This piece closes the underside of a thin servo, covering its motor end, board and lead exit. Depths run from its top face, x from its middle. The servo passes a 23.9 × 8.3 mm opening and may reach 15.4 mm deep.

The motor, 7.96 mm across, stands at x = −6.575 and ends 11.3 mm deep, with live tags to 11.45 mm. Two 0.6 mm wires run down beside it at x = −2.1. An insulating film 0.1 mm thick is stuck to this piece below the tags. A 12.65 × 6.9 mm board ends at x = 10.35, where its corners have a radius of 2.95 mm, with its underside 0.5 mm deep. Its transistors, around x = 2, shed heat through a pad that needs a floor 3.0 mm deep. A rubber collar with a 2.8 × 4.6 mm neck leaves downward at x = 8.5.

Four M1.2 screws at (±10.65, ±2.9) reach 1.8 mm in and clamp the case; the shop's taps start at M1.6. The piece above has a 3.6 mm wide keyway with a round end at x = 11.2. Build 4,000 a year.

Heat from the transistors and thread grip in small corners both point to metal, so this is milled from 6061-T6.

The outside follows what is inside: 1.9 mm high at the motor end, 5.6 mm at the lead end, and a pocket down to 12.5 mm around the motor. The pocket bulges toward the lead, which leaves a channel 1.3 mm wide beside the can for the wires. Its floor is 0.6 mm thick and lies 0.45 mm below the tags. The motor bore breaks through both broad faces, and 3 mm windows clear the thin edges.

The screws form their own thread in 1.1 mm holes. At the motor end these holes run out through the step, but the screw tips stop 0.1 mm inside.

The collar's hole is 0.2 mm smaller than its neck, for grip. A crescent tongue 0.5 mm high fits the keyway and sets the case square.

The part in CadQuery (millimetres):

```python
"""Lower case. Z points up, and the top face, from which depths are measured, is at Z = -6.6."""

import math
import cadquery as cq

CASE_L, CASE_T, CASE_R = 23.5, 8.0, 1.0
SEAM_Z, STEP_Z, BODY_Z, POCKET_Z = -6.6, -8.5, -12.2, -19.1
POCKET_R, BULGE_X = 4.4, -4.7
WINDOW_W = 3.0
WINDOW_Y = 3.85
WINDOW_END = -18.0
EDGE = 0.1
LEAD_L = 0.3
LEAD_W = 0.1
SCREW_X = 10.65
SCREW_Y = 2.9
SCREW_PILOT_D, SCREW_PILOT_L = 1.1, 2.6  # the screws form their own thread, as taps start at M1.6
SCREWS = [(x, y) for x in (-SCREW_X, SCREW_X) for y in (-SCREW_Y, SCREW_Y)]
# The servo's gears: here their centre distances only place the motor
MESH = {  # module, pinion, wheel
    1: (0.15, 12, 43),  # motor to gear 1
    2: (0.15, 12, 44),  # to gear 2
    5: (0.25, 11, 27),  # to the output gear
}
CENTRES = {n: module * (pinion + wheel) / 2 for n, (module, pinion, wheel) in MESH.items()}
OUTPUT_X = 6.5
PIN_B_X = OUTPUT_X - CENTRES[5]
PIN_A_X = PIN_B_X - CENTRES[2]
MOTOR_X = PIN_A_X - CENTRES[1]
SLIP = 0.05
MOTOR_BORE_D = 8.05  # slides over the motor, which is bonded into the piece above
KEY_X, KEY_D, KEY_H = 9.4, 3.6, 0.5
BOARD_ROOM_Z, PAD_Z, FLOOR_Z, SUMP_Z = -7.4, -9.6, -11.7, -18.5
LEAD_ROOM_X, CELLAR_X1, CELLAR_W, CELLAR_R, SUMP_W = 5.0, 10.3, 6.6, 2.3, 6.9
BOARD_X1 = 10.35
BOARD_W = 6.9
BOARD_R = 2.95
BOARD_GAP = 0.15
LEAD_X = 8.5
COLLAR_L = 2.8
COLLAR_W = 4.6
COLLAR_R = 0.9
COLLAR_GRIP = 0.2  # the collar's hole is this much smaller than its neck


def level(z):
    return cq.Workplane("XY", origin=(0, 0, z))


def strip(x0, x1, width, radius=None):
    """An outline on the case's centre line from x0 to x1, with round ends unless a corner radius is given."""
    outline = cq.Sketch().push([((x0 + x1) / 2, 0)])
    if radius is None:
        return outline.slot(x1 - x0 - width, width).reset()
    return outline.rect(x1 - x0, width).reset().vertices().fillet(radius).reset()


def board_outline(gap):
    """The board's outline, widened by a gap all round."""
    return strip(MOTOR_X - BOARD_R - gap, BOARD_X1 + gap, BOARD_W + 2 * gap, BOARD_R + gap)


CASE = strip(-CASE_L / 2, CASE_L / 2, CASE_T, CASE_R)
BOARD_ROOM = board_outline(BOARD_GAP)
BOARD_MOUTH = board_outline(BOARD_GAP + LEAD_W)
CELLAR, LEAD_ROOM = (strip(x, CELLAR_X1, CELLAR_W, CELLAR_R) for x in (MOTOR_X - CELLAR_R, LEAD_ROOM_X))
SUMP = strip(MOTOR_X - SUMP_W / 2, BULGE_X + SUMP_W / 2, SUMP_W)
COLLAR_HOLE = strip(LEAD_X - (COLLAR_L - COLLAR_GRIP) / 2, LEAD_X + (COLLAR_L - COLLAR_GRIP) / 2, COLLAR_W - COLLAR_GRIP, COLLAR_R - COLLAR_GRIP / 2)
WINDOWS = [(MOTOR_X, y) for y in (-WINDOW_Y, WINDOW_Y)]


def pocket():
    """The motor pocket: round about the motor, and bulging toward the lead for the motor wires."""
    side = CASE_T / 2
    flat_x = MOTOR_X - math.sqrt(POCKET_R**2 - side**2)
    return (
        level(STEP_Z)
        .moveTo(flat_x, -side)
        .lineTo(BULGE_X, -side)
        .threePointArc((BULGE_X + side, 0), (BULGE_X, side))
        .lineTo(flat_x, side)
        .threePointArc((MOTOR_X - POCKET_R, 0), (flat_x, -side))
        .close()
        .extrude(POCKET_Z - STEP_Z)
    )


def lead_in(mouth):
    """The flared mouth of a seat that begins at the top face and runs down."""
    return (
        cq.Workplane(cq.Plane(origin=(0, 0, SEAM_Z), xDir=(1, 0, 0), normal=(0, 0, -1)))
        .placeSketch(mouth)
        .extrude(LEAD_L, taper=math.degrees(math.atan(LEAD_W / LEAD_L)))
    )


def tongue():
    """It clocks the lower case in the keyway of the piece above; the mouth of the board's room cuts it to a crescent."""
    return (
        level(SEAM_Z)
        .moveTo(KEY_X, 0)
        .circle((KEY_D - SLIP) / 2)
        .extrude(KEY_H)
        .faces(">Z")
        .edges()
        .chamfer(LEAD_L)
        .cut(level(SEAM_Z).placeSketch(BOARD_MOUTH).extrude(KEY_H))
    )


case = (
    level(SEAM_Z)
    .placeSketch(CASE)
    .extrude(BODY_Z - SEAM_Z)
    .cut(level(STEP_Z).moveTo(MOTOR_X - CASE_L / 2, 0).rect(CASE_L, CASE_T).extrude(BODY_Z - STEP_Z))
    .union(pocket())
    .faces(">Z or <Z")
    .edges()
    .chamfer(EDGE)
    .union(tongue())
    .cut(level(WINDOW_END).moveTo(MOTOR_X, 0).circle(MOTOR_BORE_D / 2).extrude(SEAM_Z - WINDOW_END))
)
for x, y in WINDOWS:
    case = case.cut(level(WINDOW_END).moveTo(x, y).circle(WINDOW_W / 2).extrude(SEAM_Z - WINDOW_END))
for outline, floor in ((SUMP, SUMP_Z), (BOARD_ROOM, BOARD_ROOM_Z), (CELLAR, PAD_Z), (LEAD_ROOM, FLOOR_Z), (COLLAR_HOLE, BODY_Z)):
    case = case.cut(level(SEAM_Z).placeSketch(outline).extrude(floor - SEAM_Z))
for mouth in (cq.Sketch().push([(MOTOR_X, 0)]).circle(MOTOR_BORE_D / 2 + LEAD_W).reset(), BOARD_MOUTH):
    case = case.cut(lead_in(mouth))
case = case.cut(level(SEAM_Z).pushPoints(SCREWS).circle(SCREW_PILOT_D / 2).extrude(-SCREW_PILOT_L))

result = case
```
